A pipe crawler raises its camera head on a pair of driven bars, one on each side. Design that bar; 600 a year.

From the drive shaft's axis to the head's pivot is 340 mm. The shaft ends in a 9.94 mm square, 6.7 mm long, that starts 34 mm from the crawler's middle; a cap is screwed on its end. At the head there is a journal of just under 10 mm. A gas spring pushes with 60 N on an M5 stud, 125 mm along the bar and 10 mm above its centre line. The spring's eye starts 47 mm from the middle.

The drive slips at 26 N m. Assume that one bar takes it all. Any play at the shaft shows as a shaking picture. Everything is washed with sewage.

Play at the square is the main risk, so that end is a clamp: a broached 10 mm square, a 2.5 mm slit and an M3 screw that pulls it shut.

The bar is milled from flat 6061 and anodised. It is 7 mm thick, 0.3 mm more than the square is long, so the end cap presses on the bar and not on the shaft. That leaves 6 mm to the gas spring's eye for a spacer. At the head, a 12 mm bore takes a PTFE-lined bush for the journal.

Depth does not follow the load: the drive bends the bar most at the shaft and not at all at the head's pivot. Yet the bar is narrowest just past the clamp, at 17 mm; there 26 N m gives about 80 MPa, a third of the alloy's yield strength. It rises to nearly 30 mm round the gas spring's 5 mm hole and tapers to 24 at the head. The outer edges have a 1 mm chamfer.

The model, in build123d:

```python
"""Upper bar."""

from build123d import *

X = Vector(1, 0, 0)
Z = Vector(0, 0, 1)
CUT = Mode.SUBTRACT
CLEARANCE = {2: 2.4, 2.5: 2.9, 3: 3.4, 4: 4.5, 5: 5.5, 6: 6.6, 8: 9}
LEAD_IN = 0.5
SQUARE = 10
BAR_L = 340
BAR_T = 7
BAR_END = 12
BAR_BEVEL = 1
STRUT_ON_BAR = (125, 10)


def frame(at, up, x=None):
    """A place whose Z axis points along up."""
    up = Vector(up)
    return Location(Plane(Vector(at), x_dir=x or (X if abs(up.Z) > 0.9 else Z), z_dir=up))


def top(z):
    return Plane.XY.offset(z)


def front(y):
    """The plane at y; sketches on it take (x, z) and extrude toward -y."""
    return Plane.XZ.offset(-y)


def on(plane, points):
    return [plane.from_local_coords(tuple(p)) for p in points]


def outline(plane, *corners):
    """A polygon; a third number rounds its corner."""
    if sum(a[0] * b[1] - a[1] * b[0] for a, b in zip(corners, corners[1:] + corners[:1])) < 0:
        corners = corners[::-1]
    with BuildSketch(plane) as sketch:
        Polygon(*[c[:2] for c in corners], align=None)
        for c in corners:
            if len(c) > 2:
                fillet(sketch.vertices().sort_by_distance(c[:2])[0], c[2])
    return sketch.sketch


def section(*corners):
    """Half the section of a turned piece, as (radius, z)."""
    return outline(Plane.XZ, *corners)


def patch(plane, u0, u1, v0, v1, r=0):
    return outline(plane, *[(u, v, r) if r else (u, v) for u, v in ((u0, v0), (u1, v0), (u1, v1), (u0, v1))])


def discs(plane, points, d):
    with BuildSketch(plane) as sketch:
        with Locations(*points):
            Circle(d / 2)
    return sketch.sketch


def sink(plane, points, *steps, way=1):
    """Cuts a round hole into the plane at each point; steps are (diameter, depth). way=-1 enters from behind the plane."""
    corners = [(0, -steps[0][1]), *[(d / 2, -depth) for d, depth in steps]] + [(0, -steps[-1][1])] * bool(steps[-1][0])
    cutter = Solid.revolve(section(*corners).face(), 360, Axis.Z)
    with Locations(*[frame(p, plane.z_dir * way, plane.x_dir) for p in on(plane, points)]):
        add(cutter, mode=CUT)


def bore(plane, points, d, depth, way=1, lead=0):
    sink(plane, points, *([(d + 2 * lead, 0), (d, lead)] if lead else [(d, 0)]), (d, depth), way=way)


def square_hole(plane, depth):
    extrude(patch(plane, -SQUARE / 2, SQUARE / 2, -SQUARE / 2, SQUARE / 2), -depth, mode=CUT)


with BuildPart() as bar:
    with BuildSketch():
        add(outline(top(0), (-23, -8, 2), (-8, -14, 10), (14, -14, 10), (34, -3, 10), (58, -3, 10), (78, -8, 10), (BAR_L, -BAR_END), (BAR_L, BAR_END), (215, 13, 40), (145, 21, 40), (58, 21, 10), (36, 14, 10), (-8, 14, 10), (-23, 8, 2)))
        add(discs(top(0), [(BAR_L, 0)], 2 * BAR_END))
    extrude(amount=BAR_T)
    chamfer(bar.edges().filter_by(Plane.XY), BAR_BEVEL)
    square_hole(top(BAR_T), BAR_T)
    extrude(patch(top(0), -24, 0, -1.25, 1.25), BAR_T, mode=CUT)  # slit of the pinch clamp
    bore(top(BAR_T), [(BAR_L, 0)], 12, BAR_T, lead=LEAD_IN)
    bore(top(BAR_T), [STRUT_ON_BAR], 5, BAR_T)
    extrude(patch(top(0), -24, -12, 7, 15), BAR_T, mode=CUT)
    bore(front(7), [(-16, BAR_T / 2)], CLEARANCE[3], 7, -1)
    bore(front(0), [(-16, BAR_T / 2)], 3, 14, -1)

result = bar.part
```
